Where the loaded rope enters a descender it bends round an aluminium post, which it would soon saw through. This part goes between them. Plan from the post's centre with the rope on the −y side; heights from the body's floor.

- Post: 22 mm across on the rope's side, 14.7 mm high, with an 18 mm hole right through for a connector, which must stay open.
- On the far side the post flares into a lip, from 22 mm across at 12 mm up to 26 mm across at 14 mm. The cover's hook slides under it, so nothing may be added there below the post's top.
- Above the post the cover leaves room up to 17.5 mm, and 13.3 mm of radius on the far side.
- The floor is flat on the rope's side and has a 3 mm hole at (2, −22.5). It meets the post in a 1.5 mm radius.
- Rope: 10 to 11 mm, pressing towards the post with 2.3 kN, wet and gritty. It must not slip off over the top.
- 4,000 a year.

The post is strong enough; it only needs a hard-wearing skin. So this is a shell on the rope's side, about 2 mm thick, bored to 22.06 mm so that the post takes the thrust: 2,300 N over 17 mm by some 13 mm is about 10 MPa.

The rope runs on a 13 mm radius. Below, the shell sweeps out with a 6.5 mm curve into a foot 2.5 mm thick; above, it flares into a cap that reaches 16.6 mm towards the rope and keeps it in. With a flat underside, the cap's lower rim would rub an 11 mm rope that climbs: they touch when the rope's centre is 9.8 mm up, and the flare only at 10.2 mm. Rounding the rim to 0.5 mm isn't enough, as it still touches first, at 10.0 mm. So the cap's underside slopes up from the flare to a rim about 1 mm thick: the rope meets the flare first, and clears the blunt edge that is left.

The cap carries on as a 2 mm ring over the whole post, open 18 mm for the connector. It stays within 13 mm of radius at the back, clear of the cover. One 3 mm rivet through the foot holds the part down, its head sunk most of the way into a recess. Such a shape is best investment cast. I use 316 stainless for wet rope and machine only the seat and holes.

The model, in FreeCAD:

```python
"""Bollard. The plan is from the post's centre; level 0 lies 21 mm below the body's floor."""

import math

import FreeCAD as App
import Part
from FreeCAD import Vector


def polar(radius, angle):
    return radius * math.cos(math.radians(angle)), radius * math.sin(math.radians(angle))


BACK = 13
FLOOR = 21
CAP = 36
TOP = 38
CAST_STOCK = 0.4
GAP = 0.3
PLAY = 0.06
BECKET_D = 18  # the post's hole, for an EN 362 connector
LIP_R = 13
POST_R = 11
ROOT_R = 1.5
CAP_PLAN = [(-11, -3, 0), (-7, -11, 10), (-4, -16.6, 5), (8, -16.6, 8), (11.8, -2, 0)]
FOOT_PLAN = [(-5.5, -7, 0), (-1.5, -27.5, 3), (4.8, -27.5, 3), (12.5, -7, 0)]
SHIELD = [(POST_R - CAST_STOCK, FLOOR, 2 * ROOT_R), (30, FLOOR, 0), (30, 23.5, 0), (LIP_R, 23.5, 6.5), (LIP_R, 33.5, 4),
          (15.5, CAP, 0), (POST_R - CAST_STOCK, CAP, 0)]
SHIELD_WAIST, FOOT_BLEND = 31, 12
CAP_SLOPE = (SHIELD[5][0], 18)  # the underside's radius at CAP and at TOP: a climbing rope meets the flare, not the rim
FOOT_PIN = (2, -22.5)
RIVET_PLAY = 0.15
BOLLARD_RIVET = dict(d=3, head=4.5, under=22.7, top=23.8)
ORIGIN, X_AXIS, Z_AXIS = Vector(0, 0, 0), Vector(1, 0, 0), Vector(0, 0, 1)


def rounded(corners):
    """A polygon with a radius at each corner."""
    points = [Vector(x, y, 0) for x, y, radius in corners]
    bends = []
    for i, (x, y, radius) in enumerate(corners):
        corner = points[i]
        back = (points[i - 1] - corner).normalize()
        ahead = (points[(i + 1) % len(points)] - corner).normalize()
        half = back.getAngle(ahead) / 2
        start = corner + back * (radius / math.tan(half))
        crown = corner + (back + ahead).normalize() * (radius / math.sin(half) - radius)
        end = corner + ahead * (radius / math.tan(half))
        bends.append((start, crown, end, radius))
    edges = []
    for i, (start, crown, end, radius) in enumerate(bends):
        edges.append(Part.LineSegment(bends[i - 1][2], start).toShape())
        if radius:
            edges.append(Part.Arc(start, crown, end).toShape())
    return Part.Face(Part.Wire(edges))


def prism(plan, z0, z1):
    """The round lip with a plan grown out of it, from level z0 to z1."""
    lobe = rounded(plan).translated(Vector(0, 0, z0)).extrude(Vector(0, 0, z1 - z0))
    # the lip's seam is turned to -y, inside the lobe
    lip = Part.makeCylinder(LIP_R, z1 - z0, Vector(0, 0, z0)).rotated(ORIGIN, Z_AXIS, -90)
    return lip.fuse(lobe).removeSplitter()


def bore(at, d, z0=0, z1=50):
    """The tool for a round cut, right through unless levels are given."""
    return Part.makeCylinder(d / 2, z1 - z0, Vector(*at, z0))


def bollard_casting():
    """The shield is round all along the rope's way; foot and cap grow out of it."""
    foot = prism(FOOT_PLAN, BACK, SHIELD_WAIST)
    notch = Vector(*polar(LIP_R, 250), (BACK + SHIELD_WAIST) / 2)
    notch_edge = min(foot.Edges, key=lambda e: e.CenterOfMass.distanceToPoint(notch))
    foot = foot.makeFillet(FOOT_BLEND, [notch_edge])
    outline = foot.fuse(prism(CAP_PLAN, SHIELD_WAIST, TOP)).removeSplitter()
    front = Part.makeBox(100, 100, 100, Vector(-50, FOOT_PLAN[0][1] - 100, -50))

    plate = prism(CAP_PLAN, CAP, TOP).cut(bore((0, 0), BECKET_D))
    top_face = max(plate.Faces, key=lambda f: f.CenterOfMass.z)
    plate = plate.makeFillet(0.4, top_face.Edges)
    plate = plate.common(Part.makeCone(*CAP_SLOPE, TOP - CAP, Vector(0, 0, CAP)))

    shield = rounded(SHIELD).rotated(ORIGIN, X_AXIS, 90).revolve(ORIGIN, Z_AXIS, 360)
    return shield.common(outline).common(front).fuse(plate).removeSplitter()


casting = bollard_casting()
seat = bore((0, 0), 2 * POST_R + PLAY, FLOOR, CAP)
at = FOOT_PIN
rivet = BOLLARD_RIVET

result = (
    casting
    .cut(seat)
    .cut(bore(at, rivet["d"] + RIVET_PLAY))
    .cut(bore(at, rivet["head"] + GAP, rivet["under"], rivet["top"] + 2))
    .removeSplitter()
)
Part.show(result)
```
